The turret is a robot's turning waist and carries the shoulder drive. Datum: waist axis z, from the robot's foot; x forward, y left.

1. Below: reducer face at z 264.5, spigot 182, twelve M8 on 204.
2. Inside, greased: a gear of 160 mm diameter at z 294 to 306; its bearing, 72 × 9, from z 307; a fixed 45 mm pipe through both, with a 55 mm seal.
3. Above: waist motor at y −98, face z 325, spigot 110, four M8 on 145. Its 44 mm pinion reaches down to z 293.
4. Shoulder axis, along y, at x 150, z 450. Reducer on the left: face y 58, spigot 160, sixteen M8 on 175. Motor from the right: face y 27, spigot 110, four M8 on 145.
5. Peak torque: 1,150 N m about z, 1,029 N m about the shoulder.
6. Stop pins, 24 mm: downward at 128 mm radius, 10° left of forward, against a post on the base, 9 kN; leftward at x 132.5, z 317, against the lower arm, 8.6 kN. At the back end the lower arm's own pin, in a 28 mm buffer, lands from above at x 16, z 405, from y 41 leftward, 7.7 kN.
7. Cable clips, each on an M5 screw: from above at x −11, y 45, z 354; from behind at x 38, y 16, z 392.
8. M6 grease holes: an inlet and a vent for the gear room, an inlet for the shoulder reducer.
9. 500 a year.

A closed gear room, an upright and seats facing four ways would take several welded pieces. One cored sand casting holds them together. Cast iron is stiff, and its mass lies near the waist axis, where it adds little inertia.

The mould parts at y = 0, so the walls taper by 1.1° both ways from there. The rib behind the upright starts at y 37 and shuts in the sand to its right, so that space takes a core. Most machined faces have 2.5 mm of stock.

The upright is 53 mm thick, with a boss out to the reducer. A bowl in its right side lets the shoulder motor sink to y 27 and leaves 20 mm of iron between its seat and the floor of the reducer's register. The motor's 110 mm bore and the reducer's register are cut from the same side, so they line up.

The gear room is 172 mm wide and clears the gear by 6 mm all round. Registers and seal seats have tapered lead-ins for rubber. Each stop pin has a bore with a cross hole for a set screw, so that a bent pin can be changed.

The model, in FreeCAD:

```python
"""Turret."""

import math
import FreeCAD as App
import Part
from FreeCAD import Vector

SHOULDER = (150, 450)  # J2, forward of J1 and above the robot's foot
DRAFT = 1.1  # on most sand-cast walls; the gusset and the forward stop's boss have more, the gear room and the bowl none
STOCK = 2.5  # on cast faces that are machined
LEAD_IN = 0.5
RING_LEAD, SEAL_LEAD = (2.5, 20), (1, 30)  # length and angle of the lead-in of a bore, for the reducers' O-rings and for the other seals
PITCH = {3: 0.5, 4: 0.7, 5: 0.8, 6: 1, 8: 1.25, 10: 1.5, 12: 1.75, 16: 2, 20: 2.5}
TAP_DRILL = {3: 2.5, 4: 3.3, 5: 4.2, 6: 5, 8: 6.8, 10: 8.5, 12: 10.2, 16: 14, 20: 17.5}
CLEARANCE = {3: 3.4, 4: 4.5, 5: 5.5, 6: 6.6, 8: 9, 10: 11, 12: 13.5, 16: 17.5, 20: 22}


def polar(radius, angle, centre=(0, 0)):
    return (centre[0] + radius * math.cos(math.radians(angle)), centre[1] + radius * math.sin(math.radians(angle)))


def bolt_circle(diameter, count, first=0, centre=(0, 0)):
    return [polar(diameter / 2, first + 360 * k / count, centre) for k in range(count)]


def narrowed(length, draft=DRAFT):
    """What the draft takes off a wall over that length."""
    return length * math.tan(math.radians(draft))


def both_sides(points):
    """A closed outline from the half that lies above its first axis."""
    return [*points, *((p[0], -p[1]) for p in reversed(points) if p[1])]


def upright(points):
    """The same outline with its two axes swapped."""
    return [(p[1], p[0]) for p in points]


TRUNK = dict(reach=16)
J1_CASE = 225
J1_CASE_TOP = 264.5
J1_SPIGOT = 182
J1_SPIGOT_LENGTH = 10
J1_CASE_HOLES = bolt_circle(204, 12, 15)
PIPE = 45
CENTRE_GEAR = dict(module=2, teeth=78)
J1_PINION = dict(module=2, teeth=20)
J1_MOTOR = (0, -CENTRE_GEAR["module"] * (CENTRE_GEAR["teeth"] + J1_PINION["teeth"]) / 2)
CENTRE_BEARING_LEVEL = 307
CENTRE_BEARING, PIPE_SEAL = (55, 72, 9), (PIPE, 55, 4)


def sliding(bearing):
    return bearing[1] + 0.01  # H7, where the bearing comes in on its shaft


def behind(seal):
    return seal[1] - 4  # the bore of the shoulder that a seal is pressed against, from the side of the grease


LARGE = dict(spigot=110, lip=6, circle=145)


def motor_holes(motor, centre=(0, 0)):
    return bolt_circle(motor["circle"], 4, 45, centre)


TABLE, TABLE_LOW, TABLE_TOP = 252, 284, 325
RIM, RIM_LOW, RIM_TOP = 282, 277, 286
TABLE_TAIL = both_sides([(-40, 119), (-99, 94), (-124, 50)])
TAIL_PAD, TAIL_PAD_LEVELS = both_sides([(-115, 52), (-143, 46)]), (305, 321)
MOTOR_PAD, MOTOR_PAD_EDGE = upright(both_sides([(0, 70), (-154, 67), (-165, 56)])), -30
GEAR_ROOM, GEAR_ROOF, GEAR_BOSS, PINION_ROOM, PINION_FLOOR = 172, 314, 84, 58, 287
CENTRE_RELIEF, CENTRE_RELIEF_LEVEL, PIPE_SEAL_LEVEL = 64, CENTRE_BEARING_LEVEL + CENTRE_BEARING[2] + 0.5, 322
BARREL, UPRIGHT_WIDTH, BOWL_RIM, BOWL_FLOOR, BOWL = 203, 53, 7.5, 20, 174
UPRIGHT = [(38, 300), (38, 400), (51, 472), (150, 450), (237, 398), (169, RIM_LOW + 3), (100, RIM_LOW + 3), (100, 300)]
BOWL_FOOT = [(48, 326, 6), (48, 400), (60, 440), (226, 397), (172, 303, 8), (140, 303, 8), (126, 326, 8)]
BACK_STOP, BACK_STOP_SPAN = 405, (8, 33)  # a faced step on the rib meets the lower arm's pin just past the back end of J2, before the arm reaches the harness
RIB, RIB_START = [(-94, 321), (-58, 356), (4, 356), (BACK_STOP_SPAN[0], 372), (BACK_STOP_SPAN[0], BACK_STOP + STOCK), (45, BACK_STOP + STOCK), (45, 321)], 37
GUSSET, GUSSET_SPAN = [(0, 321), (0, 385), (-28, 325), (-28, 321)], (38, 47)
J2_MOTOR_FACE, J2_FACE, J2_BOSS = 27, 58, 198
J1_GREASE = [(-74, 18), (22, 74)]  # inlet and vent
J2_GREASE = polar(75, -90, SHOULDER)  # the inlet; the outlet is in the lower arm
TURRET_CLIP, CLIP_SEAT, CLIP_SEAT_END = (-27, 45), 354, 2  # on the rib
TURRET_CLIP_SCREW = (TURRET_CLIP[0] + TRUNK["reach"], TURRET_CLIP[1])
MOTOR_CLIP, UPRIGHT_BACK = 392, BOWL_FOOT[0][0] - UPRIGHT[0][0]  # its level on the upright's back, and the wall there
DOG, DOG_SEAT = polar(128, 10), 280.5  # meets the stop post just past both ends of J1
FORWARD_STOP, FORWARD_SEAT, FORWARD_BOSS = (132.5, 317), 55, 36  # meets the lower arm's pad just past the forward end of J2
J2_REDUCER = dict(spigot=160, deep=10, case_holes=bolt_circle(175, 16, 11.25))
BUFFER = dict(outside=28)
STOP_PIN = dict(shank=24, deep=22, lock=13)
LOCK_SCREW = (6, 10)
LOCK_THREAD = 12
LOCK_MOUTH = 9
SKETCH_SIDE = {"X": "+X", "Y": "-Y", "Z": "+Z"}


def direction(way):
    return Vector(*((1 if way[0] == "+" else -1) * (axis == way[1]) for axis in "XYZ"))


def position(axis, level, at):
    return Vector(*at[:"XYZ".index(axis)], level, *at["XYZ".index(axis):2])


def spot(way, level, at=(0, 0)):
    """A place whose z points out of a face that looks that way."""
    x = Vector(0, 1, 0) if way[1] == "X" else Vector(1, 0, 0)
    z = direction(way)
    return App.Placement(position(way[1], level, at), App.Rotation(x, z.cross(x), z, "ZXY"))


def spots(way, level, points):
    return [spot(way, level, at) for at in points]


def shift(x, y, z):
    return App.Placement(Vector(x, y, z), App.Rotation())


def turn(angle):
    return App.Placement(Vector(0, 0, 0), App.Rotation(Vector(0, 0, 1), angle))


def with_neighbours(points):
    return zip(points[-1:] + points[:-1], points, points[1:] + points[:1])


def outline(points):
    """A polygon; a third number rounds its corner."""
    corners = []
    for before, p, after in with_neighbours(points):
        corner = Vector(p[0], p[1], 0)
        if len(p) > 2:
            a = (Vector(before[0], before[1], 0) - corner).normalize()
            b = (Vector(after[0], after[1], 0) - corner).normalize()
            half = a.getAngle(b) / 2
            leg = p[2] / math.tan(half)
            middle = corner + (a + b).normalize() * (p[2] / math.sin(half) - p[2])
            corners.append((corner + a * leg, middle, corner + b * leg))
        else:
            corners.append((corner,))
    edges = []
    for before, corner in zip(corners[-1:] + corners[:-1], corners):
        edges.append(Part.LineSegment(before[-1], corner[0]).toShape())
        if len(corner) > 1:
            edges.append(Part.Arc(*corner).toShape())
    return Part.Face(Part.Wire(edges))


def disc(diameter, at=(0, 0)):
    return Part.Face(Part.Wire(Part.makeCircle(diameter / 2, Vector(at[0], at[1], 0))))


def rectangle(width, height, at=(0, 0)):
    return Part.makePlane(width, height, Vector(at[0] - width / 2, at[1] - height / 2, 0))


def pad(face, axis, start, end):
    """Extrudes a sketch from one level to another."""
    placed_face = face.transformed(spot(SKETCH_SIDE[axis], start).toMatrix())
    return placed_face.extrude(direction("+" + axis) * (end - start))


def inset(points, by):
    """A clockwise polygon with its sides moved inwards."""
    moved = []
    for before, p, after in with_neighbours(points):
        a = Vector(p[1] - before[1], before[0] - p[0], 0).normalize()
        b = Vector(after[1] - p[1], p[0] - after[0], 0).normalize()
        q = Vector(p[0], p[1], 0) + (a + b) * (by / (1 + a.dot(b)))
        moved.append((q.x, q.y))
    return moved


def drafted(points, axis, start, end, draft=DRAFT):
    """A clockwise polygon, extruded from one level to another; it narrows on the way."""
    sections = [(start, points), (end, inset(points, narrowed(abs(end - start), draft)))]
    wires = [Part.makePolygon([position(axis, level, p) for p in ring + ring[:1]]) for level, ring in sections]
    return Part.makeLoft(wires, True, True)


def drafted_disc(diameter, at, start, end, draft=DRAFT):
    """A round boss along y that narrows on the way."""
    length = end - start
    return Part.makeCone(diameter / 2, diameter / 2 - narrowed(length, draft), length, position("Y", start, at), Vector(0, 1, 0))


def placed(tool, places):
    return [tool.transformed(place.toMatrix()) for place in places]


def turned(profile):
    """A solid about z from its half section of (diameter, z) corners."""
    points = [Vector(d / 2, 0, z) for d, z in profile]
    return Part.Face(Part.makePolygon(points + points[:1])).revolve(Vector(0, 0, 0), Vector(0, 0, 1), 360)


def drill_point(diameter, depth):
    return [(diameter, -depth), (0, -depth - diameter / 2 / math.tan(math.radians(59)))]


def tapped(size, depth):
    """A blind thread, drilled three pitches deeper."""
    return turned([(0, 0), (size, 0), (size, -depth), (TAP_DRILL[size], -depth), *drill_point(TAP_DRILL[size], depth + 3 * PITCH[size])])


def through(diameter, length):
    return turned([(0, 0), (diameter, 0), (diameter, -length), (0, -length)])


def seat(diameter, depth):
    """A bore with a lead-in and a flat floor."""
    return turned([(0, 0), (diameter + 2 * LEAD_IN, 0), (diameter, -LEAD_IN), (diameter, -depth), (0, -depth)])


def seal_seat(diameter, depth, lead=SEAL_LEAD):
    """A bore with the flatter lead-in that rubber needs."""
    length, angle = lead
    return turned([(0, 0), (diameter + 2 * length * math.tan(math.radians(angle)), 0), (diameter, -length), (diameter, -depth), (0, -depth)])


ZERO_DOT = (2, 0.6)
ZERO_MARKS = [("-X", -RIM / 2, (0, (RIM_LOW + RIM_TOP) / 2)), ("+Z", SHOULDER[1] + (BARREL + 1) / 2 - narrowed(48), (SHOULDER[0], 48))]


def shifted(points, by):
    return [(u + by[0], v + by[1]) for u, v in points]


def layer(face, low, high):
    """A level slab of the turret; it is thickest at the parting, y = 0."""
    reach = RIM / 2 + 30
    section = outline([(0, low), (reach, low + narrowed(reach)), (reach, high - narrowed(reach)), (0, high), (-reach, high - narrowed(reach)), (-reach, low + narrowed(reach))])
    return pad(face, "Z", low - 1, high + 1).common(pad(section, "X", -reach, reach))


PAD_STOCK = TABLE_TOP + 2 + narrowed(-MOTOR_PAD[2][1])
NECK_STOCK = J1_CASE_TOP - STOCK - narrowed(J1_CASE / 2)


def motor_pad_top():
    return rectangle(200, 200, (0, MOTOR_PAD_EDGE - 100))


def turret_skin():
    """The casting's outside, with its machining stock; it is drawn along J2, both ways from y = 0."""
    left, right = GUSSET_SPAN
    gusset_sides = [(left, TABLE_TOP - 100), (left, TABLE_TOP + 100), (right, TABLE_TOP + 100), (right, TABLE_TOP - 100)]
    parts = [
        layer(disc(TABLE), TABLE_LOW - 3, TABLE_TOP),
        layer(outline(TABLE_TAIL), TABLE_LOW - 3, TABLE_TOP),
        layer(disc(RIM), RIM_LOW, RIM_TOP + 1),
        layer(disc(J1_CASE), NECK_STOCK, RIM_TOP),
        layer(outline(TAIL_PAD), *TAIL_PAD_LEVELS),
        layer(outline(MOTOR_PAD), TABLE_LOW - 2, TABLE_TOP),
        layer(outline(MOTOR_PAD).common(motor_pad_top()).Faces[0], TABLE_LOW, PAD_STOCK),
        drafted_disc(BARREL + 1, SHOULDER, 0, UPRIGHT_WIDTH),
        drafted(UPRIGHT, "Y", 0, UPRIGHT_WIDTH),
        drafted_disc(J2_BOSS, SHOULDER, UPRIGHT_WIDTH, J2_FACE + STOCK),
        drafted(RIB, "Y", RIB_START, UPRIGHT_WIDTH),
        drafted_disc(FORWARD_BOSS, FORWARD_STOP, UPRIGHT_WIDTH, FORWARD_SEAT + STOCK, 3),
        pad(outline(GUSSET), "X", *GUSSET_SPAN).common(drafted(gusset_sides, "Y", 0, MOTOR_PAD_EDGE, 2)),
    ]
    return parts[0].multiFuse(parts[1:]).removeSplitter()


def turret_gear_room():
    room = turned([(0, NECK_STOCK), (GEAR_ROOM, NECK_STOCK), (GEAR_ROOM, GEAR_ROOF - 3), (GEAR_ROOM - 2 * 3, GEAR_ROOF),
                   (GEAR_BOSS + 2 * 2, GEAR_ROOF), (GEAR_BOSS, GEAR_ROOF - 2), (GEAR_BOSS, CENTRE_BEARING_LEVEL - 2),
                   (behind(PIPE_SEAL) - 2 * STOCK, CENTRE_BEARING_LEVEL - 2), (behind(PIPE_SEAL) - 2 * STOCK, PAD_STOCK), (0, PAD_STOCK)])
    return room.fuse(pad(disc(PINION_ROOM, J1_MOTOR), "Z", PINION_FLOOR, PAD_STOCK)).removeSplitter()


def turret_bowl():
    """The recess round the J2 motor, and the rough bore through the upright."""
    bowl = pad(disc(BARREL - 2 * BOWL_RIM, SHOULDER), "Y", 0, BOWL_FLOOR)
    return bowl.multiFuse([
        pad(outline(BOWL_FOOT), "Y", 0, BOWL_FLOOR),
        pad(disc(BOWL - 2 * STOCK, SHOULDER), "Y", BOWL_FLOOR, J2_MOTOR_FACE - STOCK),
        pad(disc(LARGE["spigot"] - 2 * STOCK, SHOULDER), "Y", BOWL_FLOOR, J2_FACE + STOCK),
    ]).removeSplitter()


MOTOR_CLIP_SEAT = shift(UPRIGHT[0][0], 0, MOTOR_CLIP) * turn(-DRAFT) * spot("-X", 0)


def clip_screw(seat, clip=TRUNK):
    return seat * shift(clip["reach"], 0, 0)


TURRET_STOPS = [(STOP_PIN, spot("-Z", DOG_SEAT, DOG), -90, 31), (STOP_PIN, spot("+Y", FORWARD_SEAT, FORWARD_STOP), 30, 49.5)]


def lock_place(pin, place, angle, out):
    """On the set screw's axis, that far out from the pin's."""
    return place * shift(0, 0, -pin["lock"]) * turn(angle) * spot("+X", out)


def cut_stop_seats(shape, stops):
    size = LOCK_SCREW[0]
    for pin, place, angle, side in stops:
        lock = lock_place(pin, place, angle, side)
        shape = shape.cut(placed(seat(pin["shank"], pin["deep"] + 0.5), [place]))
        shape = shape.cut(placed(through(size, side), [lock]))
        shape = shape.cut(placed(turned([(0, 2), (CLEARANCE[size], 2), *drill_point(CLEARANCE[size], side - pin["shank"] / 2 - LOCK_THREAD)]), [lock]))
        shape = shape.cut(placed(turned([(0, 2), (LOCK_MOUTH + 4, 2), (0, -LOCK_MOUTH / 2)]), [lock]))
    return shape


turret = turret_skin()
turret = turret.cut(turret_gear_room())
turret = turret.cut(turret_bowl())
# From below: the seat of the J1 reducer, the centre gear's bearing and the pipe's seal
turret = turret.cut(pad(disc(RIM), "Z", J1_CASE_TOP, NECK_STOCK))
turret = turret.cut(placed(seal_seat(J1_SPIGOT, J1_SPIGOT_LENGTH + 1, RING_LEAD), [spot("-Z", J1_CASE_TOP)]))
turret = turret.cut(pad(disc(GEAR_BOSS + 6), "Z", CENTRE_BEARING_LEVEL, CENTRE_BEARING_LEVEL - STOCK))
turret = turret.cut(placed(seat(sliding(CENTRE_BEARING), CENTRE_BEARING[2]), [spot("-Z", CENTRE_BEARING_LEVEL)]))
turret = turret.cut(pad(disc(CENTRE_RELIEF), "Z", CENTRE_BEARING_LEVEL, CENTRE_RELIEF_LEVEL))
turret = turret.cut(placed(seal_seat(PIPE_SEAL[1], PIPE_SEAL_LEVEL - CENTRE_RELIEF_LEVEL), [spot("-Z", CENTRE_RELIEF_LEVEL)]))
turret = turret.cut(pad(disc(behind(PIPE_SEAL)), "Z", CENTRE_BEARING_LEVEL, PAD_STOCK))
turret = turret.cut(placed(tapped(8, 15), spots("-Z", J1_CASE_TOP, J1_CASE_HOLES)))
turret = turret.cut(pad(disc(BUFFER["outside"] + 2, DOG), "Z", DOG_SEAT, NECK_STOCK))
# From above: the J1 motor's seat
turret = turret.cut(pad(motor_pad_top(), "Z", TABLE_TOP, PAD_STOCK))
turret = turret.cut(placed(seat(LARGE["spigot"], LARGE["lip"] + 1), [spot("+Z", TABLE_TOP, J1_MOTOR)]))
turret = turret.cut(placed(tapped(8, 16), spots("+Z", TABLE_TOP, motor_holes(LARGE, J1_MOTOR))))
turret = turret.cut(placed(through(6, TABLE_TOP - GEAR_ROOF), spots("+Z", TABLE_TOP, J1_GREASE)))
turret = turret.cut(pad(rectangle(100, 40, (CLIP_SEAT_END - 50, TURRET_CLIP[1])), "Z", CLIP_SEAT, CLIP_SEAT + 5))
turret = turret.cut(pad(rectangle(100, 40, (BACK_STOP_SPAN[1] - 50, TURRET_CLIP[1])), "Z", BACK_STOP, BACK_STOP + STOCK))
turret = turret.cut(placed(tapped(5, 10), [spot("+Z", CLIP_SEAT, TURRET_CLIP_SCREW)]))
turret = turret.cut(placed(through(5, UPRIGHT_BACK + 1), [clip_screw(MOTOR_CLIP_SEAT)]))
# From the left: the J2 reducer's seat, in line with the motor's
turret = turret.cut(pad(disc(BARREL, SHOULDER), "Y", J2_FACE, J2_FACE + STOCK))
turret = turret.cut(placed(seal_seat(J2_REDUCER["spigot"], J2_REDUCER["deep"] + 1, RING_LEAD), [spot("+Y", J2_FACE, SHOULDER)]))
turret = turret.cut(pad(disc(LARGE["spigot"], SHOULDER), "Y", BOWL_FLOOR, J2_FACE))
turret = turret.cut(placed(tapped(8, 16), spots("+Y", J2_FACE, shifted(J2_REDUCER["case_holes"], SHOULDER))))
turret = turret.cut(pad(disc(FORWARD_BOSS + 2, FORWARD_STOP), "Y", FORWARD_SEAT, FORWARD_SEAT + STOCK))
# From the right: the J2 motor's seat
turret = turret.cut(pad(disc(BOWL, SHOULDER), "Y", J2_MOTOR_FACE, BOWL_FLOOR - 1))
turret = turret.cut(placed(tapped(8, 13), spots("-Y", J2_MOTOR_FACE, motor_holes(LARGE, SHOULDER))))
turret = turret.cut(placed(through(6, J2_FACE - J2_MOTOR_FACE), [spot("-Y", J2_MOTOR_FACE, J2_GREASE)]))
turret = cut_stop_seats(turret, TURRET_STOPS)
turret = turret.cut(placed(turned([(0, 1), (ZERO_DOT[0], 1), *drill_point(*ZERO_DOT)]), [spot(*mark) for mark in ZERO_MARKS]))

result = turret.removeSplitter()
Part.show(result)
```
